The grip and housing of a hand caulk gun. Datum: the push rod's axis is x, with x = 0 at the back of the barrel's rear cup; x runs rearward, y up.

- Rear cup: fixed to its flat back, a ring from 20 to 48 mm in diameter at x = 0.
- Rod: 6 mm, slides and turns; this part is its rear guide, with about 230 N of side load.
- Trigger: 17.5 mm across before its own powder coat, swings 52° about (24, -35). Its pivot pin is 6 mm, stepping to 4.5 mm at the far side, where it is set.
- The trigger's stops and a welded tab, 14 mm wide, meet the inside of the back: a plane through (37.8, 0), its lower end leaning 6.5° rearward. The tab's ledge passes over the back's top, 22.5 mm up.
- A return spring, 9.2 mm inside, sits on the back's outside, 28 mm down.
- Nozzles up to 8 mm enter at (30, -48), to be cut by a blade on the trigger.
- Loads: 550 N rearward at the pivot; 380 N pulling it off the cup.
- An adult palm must fit behind the trigger.
- Wet sites; 500,000 a year.

The trigger has to run between two walls and stop against a back, so I fold a channel open to the front from 1.5 mm DC01 in a progressive die, which the volume pays for. It is powder coated.

- **Width:** 21 mm outside gives 18 mm inside. Four coats of 0.06 mm, two on the walls and two on the trigger, leave it 0.26 mm of play.
- **Pivot:** the near hole is 6.2 mm and the far one 4.7 mm, to suit the stepped pin. Each wall carries about 275 N; on the smaller hole that is 275 / (1.5 × 4.5) = 41 MPa.
- **Flanges:** the front edges fold outward, giving 9.5 mm of flat each side for spot welds on the cup.
- **Back:** it ends 20.7 mm up, below the tab's ledge, and 125 mm down, which leaves about 90 mm below the spring for the palm. The rod hole is 6.6 mm, which leaves room for paint.
- **Spring seat:** a pressed boss, 2.2 mm high and 8.4 mm at its foot, centres the spring without another piece.
- **Nozzle hole:** 10 mm, in the near wall only.

The part in OpenSCAD (millimetres):

```openscad
// Handle.

$fn = 96;

ROD_HOLE = 6.6;
HANDLE_W = 21;
GRIP_T = 1.5;  // sheet thickness
GRIP_BEND = 1;
BACK_X = 39.3;
RAKE = 6.5;
BACK_TOP = 20.7;
BACK_TIP = -125;
HEAD_Y = 22.5;
CROWN = [[27, 20.5, 22], [12, 26, 22]];
THROAT = [[7, -26.5, 8], [13.6, -29, 1], [31.5, -115, 40]];
PIVOT = [24, -35];
CUTTER = [30, -48];
CUTTER_D = 10;
// weld flanges behind the rear cup
FLANGE_Y = 12;
FLANGE_Z = 21;
FLANGE_R = 12;
// the release spring's seat
BOSS_Y = -28;
BOSS_D = 4;
BOSS_H = 2.2;
PIVOT_RIVET_BODY = 6;
PIVOT_RIVET_TAIL = 4.5;
RIVET_PLAY = 0.2;
FOLD = GRIP_T + GRIP_BEND;
ROD_HOLE_Y = GRIP_T / 2 * tan(RAKE);
ARC_STEPS = 24;
eps = 0.01;

// A corner given in the back's frame.
function on_back(x, y) = [
    BACK_X + x * cos(RAKE) - y * sin(RAKE),
    x * sin(RAKE) + y * cos(RAKE)
];

HANDLE_SIDE = concat(
    [on_back(-FOLD, BACK_TOP)],
    CROWN,
    [[FOLD, HEAD_Y], [FOLD, -HEAD_Y]],
    THROAT,
    [on_back(-FOLD, BACK_TIP)]
);
FLANGE = [
    [HEAD_Y, HANDLE_W / 2 + GRIP_BEND],
    [FLANGE_Y, FLANGE_Z, FLANGE_R],
    [-FLANGE_Y, FLANGE_Z, FLANGE_R],
    [-HEAD_Y, HANDLE_W / 2 + GRIP_BEND]
];

inner = HANDLE_W / 2 - GRIP_T;

function unit(v) = v / norm(v);
function xy(c) = [c[0], c[1]];

function arc(centre, r, start, end) = [
    for (i = [0:ARC_STEPS])
        let (a = start + (end - start) * i / ARC_STEPS)
            centre + r * [cos(a), sin(a)]
];

// The arc that rounds corner p between its neighbours a and b.
function rounded(a, p, b, r) =
    let (
        u = unit(a - p),
        v = unit(b - p),
        half = acos(u * v) / 2,
        centre = p + unit(u + v) * r / sin(half),
        first = p + u * r / tan(half) - centre,
        start = atan2(first[1], first[0]),
        sweep = -sign(cross(u, v)) * (180 - 2 * half)
    )
    arc(centre, r, start, start + sweep);

// Corners are [x, y] when sharp, [x, y, radius] when rounded.
module outline(corners) {
    n = len(corners);
    polygon([
        for (i = [0:n - 1])
            let (c = corners[i])
                each len(c) == 3
                    ? rounded(xy(corners[(i + n - 1) % n]), xy(c), xy(corners[(i + 1) % n]), c[2])
                    : [c]
    ]);
}

module back_frame() {
    translate([BACK_X, 0, 0]) rotate([0, 0, RAKE]) children();
}

module wall() {
    translate([0, 0, inner]) linear_extrude(GRIP_T) outline(HANDLE_SIDE);
}

module bend() {
    translate([FOLD, 0, inner + FOLD])
        rotate([90, 0, 0])
            linear_extrude(2 * HEAD_Y, center = true)
                polygon(concat(
                    arc([0, 0], FOLD, 180, 270),
                    [[eps, -FOLD], [eps, -GRIP_BEND]],
                    arc([0, 0], GRIP_BEND, 270, 180),
                    [[-GRIP_BEND, eps], [-FOLD, eps]]
                ));
}

module flange() {
    rotate([90, 0, 90]) linear_extrude(GRIP_T) outline(FLANGE);
}

// the back, with its two bends
module back() {
    bend_z = HANDLE_W / 2 - FOLD;
    back_frame()
        translate([-FOLD, BACK_TOP, 0])
            rotate([90, 0, 0])
                linear_extrude(BACK_TOP - BACK_TIP)
                    polygon(concat(
                        [[-eps, -HANDLE_W / 2]],
                        arc([0, -bend_z], FOLD, -90, 0),
                        arc([0, bend_z], FOLD, 0, 90),
                        [[-eps, HANDLE_W / 2], [-eps, inner]],
                        arc([0, bend_z], GRIP_BEND, 90, 0),
                        arc([0, -bend_z], GRIP_BEND, 0, -90),
                        [[-eps, -inner]]
                    ));
}

module boss(x) {
    back_frame()
        translate([x - eps, BOSS_Y, 0])
            rotate([0, 90, 0])
                cylinder(r1 = BOSS_D / 2 + BOSS_H + eps, r2 = BOSS_D / 2, h = BOSS_H + eps);
}

module rod_hole() {
    back_frame()
        translate([-FOLD, ROD_HOLE_Y, 0])
            rotate([0, 90, 0])
                cylinder(d = ROD_HOLE, h = FOLD + eps);
}

module handle() {
    difference() {
        union() {
            for (side = [0, 1])
                mirror([0, 0, side]) {
                    wall();
                    bend();
                    flange();
                }
            back();
            boss(0);
        }

        // dimple
        boss(-GRIP_T);

        rod_hole();

        translate(PIVOT) {
            cylinder(d = PIVOT_RIVET_TAIL + RIVET_PLAY, h = 2 * HANDLE_W, center = true);
            cylinder(d = PIVOT_RIVET_BODY + RIVET_PLAY, h = HANDLE_W);
        }
        translate(CUTTER) cylinder(d = CUTTER_D, h = HANDLE_W);
    }
}

handle();
```
